This is the underside of a folding toy drone. Datum: x from the centreline, y toward the tail, z from the ground.

- Above: a flat deck at z = 24.5. It takes 1.4 mm screws from below at (±11, -38) and (±11, -14). A notch in each edge, from x = ±13.4 outward and 4.06 mm long about y = 41, takes a locating tab. Two fingers under the deck hold the camera's rings down. Stay above z = 5.
- Battery: slides in from the tail (y = 55) to y = -6; 25 mm wide, z 12.3 to 24.3. A 14 mm wide latch block hangs under it to z = 8.4. Its 6 mm barb reaches z = 7.3 and catches at y = 47.1; a thumb lifts its end by a ribbed grip, which reaches z = 6.9 and lies within 7.5 mm of (0, 57).
- Battery plug: a block 10.6 mm wide and 4.4 mm high with a flange 13.1 mm wide and 1.2 mm thick, centred at (-5.3, -7.9, 17.7). It drops in from above, and the deck keeps it down.
- Two arms: vertical axes at (±20, 41), eye bore 5.5, underside z = 8.3, half-width 5.2. Open, they point 20 degrees behind sideways; they fold 100 degrees forward. Push: 15 N, 62 mm out. A 3 mm boss of the top cover enters each pivot from above, down to z = 14.2, and takes a 1.4 mm screw from below. A sprung cap slides on each pivot by two tabs 1.5 mm wide.
- Camera head: 18 mm wide, 3 mm axles at y = -50.5, z = 17, rubber rings of 5 mm at x = ±11.3. It tilts from level to straight down, and its flat cable leaves to the rear.
- Inside, at y = -27.5: a video board, 16 x 22, with screws at (-5.3, -36) and (5.3, -19), and a downward camera, 7.4 mm square with a 6.2 mm barrel.

The electronics need air. 200,000 a year.

One ABS moulding carries everything here, because the battery, arms and camera then share one set of tool dimensions. It is a tray with a 1.2 mm floor at z = 7 and walls of much the same thickness.

The arms load it hardest. Even at the stop's outer end, 8 mm from the pivot, a 15 N push becomes 15 x 62 / 8 = 116 N. Each open arm therefore bears on a heel 2.5 mm thick. A 2 mm floor ties the heel to the hollow pivot post.

The pack runs on two 1 mm rails, with tops at z = 12.2, that ramp up from the mouth. Side guides, which lean away with the mould's draft, leave it about 0.35 mm a side. The barb drops into a 7 mm wide window, and a round notch at the tail admits the thumb.

The camera's axles drop from above into slots 3.2 mm wide. Pockets of 4.65 mm squeeze the 5 mm rings, which gives the friction. Open slots also let the mould draw straight.

The downward camera sits in a 7.5 mm pocket between the video board's two screw posts. Slots 1.3 mm wide in the floor let air in.

CAD program (FreeCAD, mm):

```python
"""Belly."""

import FreeCAD as App
import Part
from FreeCAD import Vector
from math import cos, radians, sin, tan

WALL = 1.2
DRAFT = 0.6
LEAD_IN = 0.3
CORNER_R = 0.6
RIB_R = 0.4
PILOT_D, PILOT_L, CLEAR_D, HEAD_ROOM_D, BOSS_D, WELL_D = 1.1, 4.7, 1.6, 3.0, 3.0, 5.4


class Arm:
    """An arm on the +x side."""

    def __init__(self, pivot_y, base, angle, fold):
        self.pivot_y = pivot_y
        self.base = base  # height of its underside
        self.angle = angle  # open, from +x
        self.fold = fold  # swing from open to where it lies against the body, its propeller stowed


PIVOT_X = 20
REAR = Arm(41, 6, 20, -100)
ARM_W = 10.4
ROOT_LOW = 2.3
ROOT_TOP = 11.5
STOP_FACE = ARM_W / 2 - ROOT_LOW * tan(radians(DRAFT)) + 0.03  # from an arm's middle to its stops
POST_D = 5.4
POST_WEB = 7.2
POST_SOCKET = 8.2
POST_TOP = 13.2
SOCKET_D = 3.2
SEAT_Z = ROOT_LOW - 0.02
DETENT_Z = 8.4
CAP_TAB_W = 1.5
TAIL_Y = 55
SKIRT_Z = 18
DECK_Z = 24.5
DECK_X = 14.5
BELLY_SCREWS = [(side * 11, y) for y in (-38, -14) for side in (-1, 1)]
BELLY_TAB_Y = 41
BELLY_TAB_L = 4
BELLY_INSIDE_X = 13.45
BELLY_Z, BELLY_FRONT = 7, -44.3
BELLY_PLAN = [(13.45, BELLY_FRONT), (14.65, -33), (14.65, TAIL_Y)]
FLANGE_PLAN = [(14, 31.6), (16.8, 32), (25.5, 37.5), (25.5, 44), (23.5, 48.8), (14, 52.4)]
HEEL, HEEL_W, HEEL_TOP = (4.6, 8), 2.5, 14  # from the pivot: the block that an open rear arm bears on
HEEL_FLOOR, HEEL_FLOOR_T = [(17, 38), (23.5, 38), (25.5, 44), (26.3, 48), (25.1, 51.4), (20.5, 49.7), (17, 49.7)], 2  # ties that block to the post
CHEEK_X0, CHEEK_X1, CHEEK_R = 9.3, 13.45, 4.8
RAIL_X, RAIL_W, RAIL_Z, RAIL_RAMP, CATCH_Y, THUMB_R = 8.2, 1.0, 12.2, 7, 47.1, 8
DOWN_CAMERA_Y = -27.5
DOWN_CAMERA_Z = 9.2
VIDEO_Z = 15
VIDEO_SCREWS = [(-5.3, -36), (5.3, -19)]
TILT_Y = -50.5
TILT_Z = 17
HEAD_H = 11.8
STUB_D = 3
RING_X = 11.3
RING_SEAT_D = 4.65
MODULE_W = 7.4
BARREL_D = 6.2
PACK_W = 25
PACK_Y0 = -6
PACK_Y1 = 57
PACK_SEAM = 18.8
BARB_W = 6
BARB_L = 4.6
PACK_BOARD_SIZE = (22, 19, 0.8)
PACK_BOARD_Z = 14.9
CONTACT_X = -5.3
CONTACT_W = 10.6
CONTACT_H = 4
PLUG_BLOCK_H = 4.4
PACK_BOARD_TOP = PACK_BOARD_Z + PACK_BOARD_SIZE[2]
CONTACT_Z = PACK_BOARD_TOP + CONTACT_H / 2


def lean(height, draft=DRAFT):
    return abs(height) * tan(radians(draft))


def rect(x0, y0, x1, y1):
    (x0, x1), (y0, y1) = sorted((x0, x1)), sorted((y0, y1))
    return [(x0, y0), (x1, y0), (x1, y1), (x0, y1)]


def polar(r, angle, about=(0, 0)):
    return about[0] + r * cos(radians(angle)), about[1] + r * sin(radians(angle))


def both_sides(half):
    """A whole outline from its +x half."""
    return [*half, *[(-x, y) for x, y in reversed(half)]]


def sided(points, side):
    return points if side > 0 else [(-x, y) for x, y in reversed(points)]


def inset(points, by):
    """An anticlockwise outline with each side moved inward."""
    moved = []
    for before, corner, after in zip([points[-1], *points], points, [*points[1:], points[0]]):
        a = (Vector(*corner) - Vector(*before)).normalize()
        b = (Vector(*after) - Vector(*corner)).normalize()
        shift = Vector(-a.y - b.y, a.x + b.x) * (by / (1 + a.dot(b)))
        moved.append((corner[0] + shift.x, corner[1] + shift.y))
    return moved


def rounding(before, corner, after, r):
    """The start, middle and end of the arc that rounds a corner."""
    corner = Vector(*corner)
    a, b = (Vector(*before) - corner).normalize(), (Vector(*after) - corner).normalize()
    half = a.getAngle(b) / 2
    middle = corner + (a + b).normalize() * (r / sin(half) - r)
    return corner + a * (r / tan(half)), middle, corner + b * (r / tan(half))


def stack(*levels):
    """A ruled loft through outlines, each given with its height."""
    wires = [Part.makePolygon([Vector(x, y, z) for x, y in [*points, points[0]]]) for points, z in levels]
    return Part.makeLoft(wires, True, True)


def rib(points, z0, z1, draft=DRAFT):
    """An outline drawn from z0 to z1, narrowing by the draft."""
    return stack((points, z0), (inset(points, lean(z1 - z0, draft)), z1))


def boss(d, z0, z1, draft=DRAFT):
    """A round boss or core pin of diameter d at z0, narrowing toward z1 by the draft."""
    r, height = d / 2, abs(z1 - z0)
    seat, way = Vector(0, 0, z0), Vector(0, 0, 1 if z1 > z0 else -1)
    if draft:
        return Part.makeCone(r, r - lean(height, draft), height, seat, way)
    return Part.makeCylinder(r, height, seat, way)


def peg(d, z0, z1, draft=DRAFT):
    """A boss of diameter d at z0 with a lead-in on its tip at z1."""
    r = d / 2 - lean(z1 - z0, draft)
    shank = Part.makeCone(d / 2, r, z1 - z0 - LEAD_IN, Vector(0, 0, z0))
    return shank.fuse(Part.makeCone(r, r - LEAD_IN, LEAD_IN, Vector(0, 0, z1 - LEAD_IN)))


def tab(points, z0, z1):
    """A rib from z0 with a lead-in all round its tip at z1."""
    shoulder = z1 - 2 * LEAD_IN
    return stack((points, z0), (inset(points, lean(shoulder - z0)), shoulder), (inset(points, LEAD_IN), z1))


def profile(points, start, end):
    """An outline in y and z, drawn from start to end along x."""
    wire = Part.makePolygon([Vector(start, y, z) for y, z in [*points, points[0]]])
    return Part.Face(wire).extrude(Vector(end - start, 0, 0))


def web(x, y0, y1, width, z0, z1, radius=RIB_R):
    """A straight, drafted rib along y, standing on a wall at z0, with a fillet along each side of its root."""
    half = width / 2
    foot, shoulder = (half + radius + 0.05, -0.1), (half + radius + 0.05, 0)
    tip = (half - lean(z1 - z0), z1 - z0)
    side = [Vector(*foot), Vector(*shoulder), *rounding(shoulder, (half, 0), tip, radius), Vector(*tip)]
    right = [Vector(x + p.x, y0, z0 + p.y) for p in side]
    left = [Vector(x - p.x, y0, z0 + p.y) for p in side]
    section = Part.Wire([
        *Part.makePolygon([left[2], left[1], left[0], right[0], right[1], right[2]]).Edges,
        Part.Arc(right[2], right[3], right[4]).toShape(),
        *Part.makePolygon([right[4], right[5], left[5], left[4]]).Edges,
        Part.Arc(left[4], left[3], left[2]).toShape(),
    ])
    return Part.Face(section).extrude(Vector(0, y1 - y0, 0))


def upright(edges):
    return [edge for edge in edges if abs(edge.Vertexes[-1].Z - edge.Vertexes[0].Z) > 0.9 * edge.Length]


def lying_at(edges, z):
    return [edge for edge in edges if abs(edge.CenterOfMass.z - z) < 0.01]


def placed(shape, points):
    """A copy of a shape at each point in plan."""
    return [shape.translated(Vector(x, y, 0)) for x, y in points]


def mirrored(shape):
    return shape.mirror(Vector(0, 0, 0), Vector(1, 0, 0))


def beside_arm(arm, along, aside, folded=False):
    """A point in plan, measured from the pivot of an open or folded arm."""
    angle = arm.angle + arm.fold * folded
    return polar(aside, angle + 90, polar(along, angle, (PIVOT_X, arm.pivot_y)))


def pivots(arm):
    return [(side * PIVOT_X, arm.pivot_y) for side in (-1, 1)]


def pair(point):
    return [(-point[0], point[1]), point]


def pivot_post(arm, floor):
    """A hollow post with a seat for the arm's eye, a socket for the cover's boss and two slots that the pivot cap slides in."""
    seat, top, slot = arm.base + SEAT_Z, arm.base + POST_TOP, rect(-CAP_TAB_W / 2 - 0.03, -4, CAP_TAB_W / 2 + 0.03, 4)
    post = boss(ARM_W - 0.2, floor, seat).fuse(peg(POST_D, seat, top, 0.5)).removeSplitter()
    root = min(lying_at(post.Edges, seat), key=lambda edge: edge.Length)
    post = post.makeFillet(RIB_R, [root])  # it lies within the lead-in of the arm's eye
    post = post.cut(boss(SOCKET_D, top, arm.base + POST_SOCKET, 0.5))
    post = post.cut(boss(SOCKET_D + 2 * LEAD_IN, top, top - LEAD_IN - 0.05, 45))  # the socket's lead-in
    return post.cut(stack((slot, arm.base + DETENT_Z + 0.1), (inset(slot, -0.04), top - 0.6), (inset(slot, -LEAD_IN), top + 0.1)))


def screw_well(floor, seat):
    """The room that takes a screw from below: a well up to the head's seat and a clearance hole through the web."""
    return boss(HEAD_ROOM_D, seat, floor - 1, -0.5).fuse(boss(CLEAR_D, seat, seat + 1.2, 0))


def cheek_line():
    """The side outline of the camera's supports, as a face in y and z."""
    r = CHEEK_R
    start = polar(r, 246, (TILT_Y, TILT_Z))
    points = [(TILT_Y - r, TILT_Z), (TILT_Y - r + lean(9), DECK_Z + 1.5), (BELLY_FRONT + 1, DECK_Z + 1.5), (BELLY_FRONT + 1, BELLY_Z + 0.2), start]
    points = [Vector(0, y, z) for y, z in points]
    arc = Part.Arc(points[-1], Vector(0, *polar(r, 213, (TILT_Y, TILT_Z))), points[0])
    return Part.Face(Part.Wire([*Part.makePolygon(points).Edges, arc.toShape()]))


def stub_slot(width, x0, x1):
    """A slot that is open upward and ends in a half round about the tilt axis."""
    r, top = width / 2, DECK_Z + 1
    points = [(TILT_Y - r, TILT_Z), (TILT_Y - r - lean(top - TILT_Z), top), (TILT_Y + r + lean(top - TILT_Z), top), (TILT_Y + r, TILT_Z)]
    points = [Vector(x0, y, z) for y, z in points]
    arc = Part.Arc(points[-1], Vector(x0, TILT_Y, TILT_Z - r), points[0])
    return Part.Face(Part.Wire([*Part.makePolygon(points).Edges, arc.toShape()])).extrude(Vector(x1 - x0, 0, 0))


def room_outline(z):
    """The outline of the belly's inside at height z."""
    draft = lean(z - BELLY_Z - WALL, 0.5)
    corner_r = CORNER_R + 0.25 - lean(DECK_Z - z, 0.5)
    well_r = WELL_D / 2 - draft - 0.025
    plan = both_sides([*BELLY_PLAN[:-1], (BELLY_PLAN[-1][0], TAIL_Y + 5)])
    front, bend, back = inset(plan, WALL + 0.15 - draft)[:3]
    arcs = [rounding((0, front[1]), front, bend, corner_r)]
    wells = [(x, y) for x, y in BELLY_SCREWS if x > 0]
    for (x, y), start, end, after in zip(wells, (front, bend), (bend, back), (back, (0, back[1]))):
        slope = (end[0] - start[0]) / (end[1] - start[1])
        low, high = [(start[0] + slope * (v - start[1]), v) for v in (y - well_r, y + well_r)]
        arcs += [
            rounding(start, low, (x, low[1]), corner_r),
            (Vector(x, y - well_r), Vector(x - well_r, y), Vector(x, y + well_r)),
            rounding((x, high[1]), high, end, corner_r),
            rounding(high, end, after, corner_r),
        ]
    arcs += [[Vector(-p.x, p.y) for p in reversed(arc)] for arc in reversed(arcs)]
    arcs = [[Vector(p.x, p.y, z) for p in arc] for arc in arcs]
    edges = []
    for before, arc in zip([arcs[-1], *arcs], arcs):
        edges += [Part.LineSegment(before[2], arc[0]).toShape(), Part.Arc(*arc).toShape()]
    return Part.Wire(edges)


def belly_room():
    """The inside of the belly, round the wells of its four screws, each of which is joined to its wall."""
    room = Part.makeLoft([room_outline(DECK_Z), room_outline(BELLY_Z + WALL)], True, True)
    return room.makeFillet(CORNER_R, lying_at(room.Edges, BELLY_Z + WALL))


def make_cheek():
    top = DECK_Z
    cheek = cheek_line().extrude(Vector(15, 0, 0))
    cheek = cheek.common(rib(rect(CHEEK_X0 - 0.15, -60, CHEEK_X1, BELLY_FRONT + 0.6), BELLY_Z, top))
    # pocket for the friction ring
    ring = stub_slot(RING_SEAT_D, 9, 14).common(rib(rect(RING_X - 1.1, -60, RING_X + 1.1, -40), top + 1, TILT_Z - 3))
    cheek = cheek.cut(ring)
    cheek = cheek.cut(stub_slot(STUB_D + 0.2, 8, RING_X))
    # cored out
    pocket = rib(rect(RING_X - 1, TILT_Y + 3.5, RING_X + 1, BELLY_FRONT - 0.1), top + 1, BELLY_Z + 4)
    return cheek.cut(pocket.makeFillet(CORNER_R, upright(pocket.Edges)))


def make_ear():
    """Floor of a rear pivot with its two stops."""
    floor = BELLY_Z + WALL
    ear = rib(FLANGE_PLAN, BELLY_Z, floor, 0)
    open_stop = [beside_arm(REAR, 4, STOP_FACE), beside_arm(REAR, 5.2, STOP_FACE), *FLANGE_PLAN[-2:], (14, 51.1)]
    folded_stop = [beside_arm(REAR, 7.6, -STOP_FACE, True), beside_arm(REAR, 6.4, -STOP_FACE, True), (14, 33.8), (14, 32.6)]
    return ear.multiFuse([
        rib(open_stop, floor, SKIRT_Z - 0.1),
        rib(folded_stop, floor, REAR.base + ROOT_TOP - 2),
        pivot_post(REAR, floor - 0.3).translated(Vector(PIVOT_X, REAR.pivot_y, 0)),
    ]).removeSplitter()


def make_belly():
    floor, top = BELLY_Z + WALL, DECK_Z
    cheek, ear = make_cheek(), make_ear()
    belly = rib(both_sides(BELLY_PLAN), BELLY_Z, top, 0.5).cut(belly_room())
    belly = belly.multiFuse([cheek, mirrored(cheek), ear, mirrored(ear)]).removeSplitter()

    # where the cheeks meet the front and the ears' rear sides meet the walls
    seams = []
    for edge in upright(belly.Edges):
        middle = edge.CenterOfMass
        at_cheek = abs(middle.x) < CHEEK_X0 + 0.1 and abs(middle.y - BELLY_FRONT) < 0.3
        if at_cheek or abs(middle.y - FLANGE_PLAN[-1][1]) < 1:
            seams.append(edge)
    belly = belly.makeFillet(CORNER_R, seams)
    for x, y in pair(beside_arm(REAR, 0, 8)):  # each open arm's stop is rounded into the floor and the wall
        point = Part.Vertex(x, y, SKIRT_Z - 5)
        rim = min(belly.Faces, key=lambda face: face.distToShape(point)[0]).Edges
        lowest = min(rim, key=lambda edge: edge.CenterOfMass.z)
        innermost = min(rim, key=lambda edge: abs(edge.CenterOfMass.x))
        belly = belly.makeFillet(CORNER_R, [lowest, innermost])

    heel = [beside_arm(REAR, *corner) for corner in rect(HEEL[0], STOP_FACE, HEEL[1], STOP_FACE + HEEL_W)]
    for side in (-1, 1):  # a heel carries that stop further out along the arm
        belly = belly.fuse(rib(sided(HEEL_FLOOR, side), floor - HEEL_FLOOR_T, floor, 0)).removeSplitter()
        belly = belly.fuse(rib(sided(heel, side), floor, HEEL_TOP)).removeSplitter()
    belly = belly.cut(placed(screw_well(BELLY_Z, REAR.base + POST_WEB), pivots(REAR)))
    belly = belly.cut(rib(rect(-4.5, BELLY_FRONT - 1, 4.5, BELLY_FRONT + 2), TILT_Z - 1, top + 1, -DRAFT))  # way for the camera's flat cable
    lower_stop = rib(rect(-3, TILT_Y + HEAD_H / 2 + 0.02, 3, BELLY_FRONT + 0.5), BELLY_Z, 11.2)  # the camera's lower stop
    belly = belly.fuse(lower_stop).removeSplitter()
    belly = belly.cut(placed(screw_well(BELLY_Z, top - 1), BELLY_SCREWS))
    belly = belly.multiFuse(placed(boss(BOSS_D + 0.1, floor - 0.3, VIDEO_Z), VIDEO_SCREWS)).removeSplitter()
    belly = belly.cut(placed(boss(PILOT_D, VIDEO_Z, VIDEO_Z - PILOT_L, 0.5), VIDEO_SCREWS))

    # Pocket and window of the downward camera
    camera = Vector(0, DOWN_CAMERA_Y, 0)
    half = MODULE_W / 2 + 0.05
    belly = belly.fuse(rib(rect(-4.8, -4.8, 4.8, 4.8), floor - 0.3, DOWN_CAMERA_Z + 2).translated(camera)).removeSplitter()
    belly = belly.cut(rib(rect(-half, -half, half, half), DOWN_CAMERA_Z, DOWN_CAMERA_Z + 3, -DRAFT).translated(camera))
    belly = belly.cut(boss(BARREL_D + 0.2, BELLY_Z - 1, DOWN_CAMERA_Z, -DRAFT).translated(camera))

    # Battery bay: rails that ramp up from its mouth, side guides, the latch's window, a notch for the thumb, and the seat of the plug
    ramps = [
        profile([(PACK_Y0 - 0.6, floor - 0.2), (PACK_Y0 - 0.5, RAIL_Z), (PACK_Y0 - 2, RAIL_Z), (PACK_Y0 - 2, floor - 0.2)], -20, 20),
        profile([(TAIL_Y - RAIL_RAMP, RAIL_Z), (TAIL_Y, floor - 0.1), (TAIL_Y, RAIL_Z)], -20, 20),
    ]
    bay = []
    for x in (-RAIL_X - RAIL_W / 2, RAIL_X + RAIL_W / 2):
        rail = web(x, PACK_Y0 - 1, TAIL_Y - 0.1, RAIL_W, floor, RAIL_Z)
        for ramp in ramps:
            rail = rail.cut(ramp)
        bay.append(rail)
    for side in (-1, 1):
        for y in (2, 24, 46):  # the guides end under the pack's seam, and so under the scar of its gate
            bay.append(rib(rect(side * (PACK_W / 2 + 0.25), y, side * 14, y + 1.2), floor - 0.3, PACK_SEAM - 1.2))
        bay.append(tab(rect(side * BELLY_INSIDE_X, BELLY_TAB_Y - BELLY_TAB_L / 2, side * (DECK_X - 0.02), BELLY_TAB_Y + BELLY_TAB_L / 2), top, top + WALL + 0.4))
    belly = belly.multiFuse(bay).removeSplitter()
    belly = belly.cut(rib(rect(-BARB_W / 2 - 0.5, CATCH_Y - BARB_L - 0.4, BARB_W / 2 + 0.5, CATCH_Y), BELLY_Z - 1, floor + 0.5, 0))
    belly = belly.cut(boss(2 * THUMB_R, BELLY_Z - 1, floor + 0.5, 0).translated(Vector(0, PACK_Y1, 0)))

    plug = Vector(CONTACT_X, PACK_Y0 - 1.9, 0)
    half, seat = CONTACT_W / 2 + 0.1, CONTACT_Z - PLUG_BLOCK_H / 2
    belly = belly.fuse(rib(rect(-half - 3.3, -1.8, half + 2.4, 1.8), floor - 0.3, CONTACT_Z + 2).translated(plug)).removeSplitter()
    belly = belly.makeFillet(RIB_R, [
        edge for edge in upright(belly.Edges)
        if edge.CenterOfMass.x < 0.2 - BELLY_INSIDE_X and abs(edge.CenterOfMass.y - plug.y) < 1.9
    ])
    belly = belly.cut(rib(rect(-half - 1.25, -0.7, half + 1.25, 0.7), seat, CONTACT_Z + 3, -DRAFT).translated(plug))
    belly = belly.cut(rib(rect(-half, -3, half, 3), seat, CONTACT_Z + 3, -DRAFT).translated(plug))
    belly = belly.cut(rib(rect(0.3 - half, -3, half - 0.3, 0.5), floor, seat + 1, -DRAFT).translated(plug))  # cored out

    # vents
    vents = [(x, y, 16) for y in (7, 27) for x in (-6, -3, 0, 3, 6)]
    vents += [(x + dx, -26, 9) for x in (-8.5, 8.5) for dx in (-1.4, 1.4)]
    return belly.cut([
        Part.makeBox(1.3, length, WALL + 1.2, Vector(x - 1.3 / 2, y - length / 2, BELLY_Z - 1))
        for x, y, length in vents
    ])


result = make_belly()
Part.show(result)
```
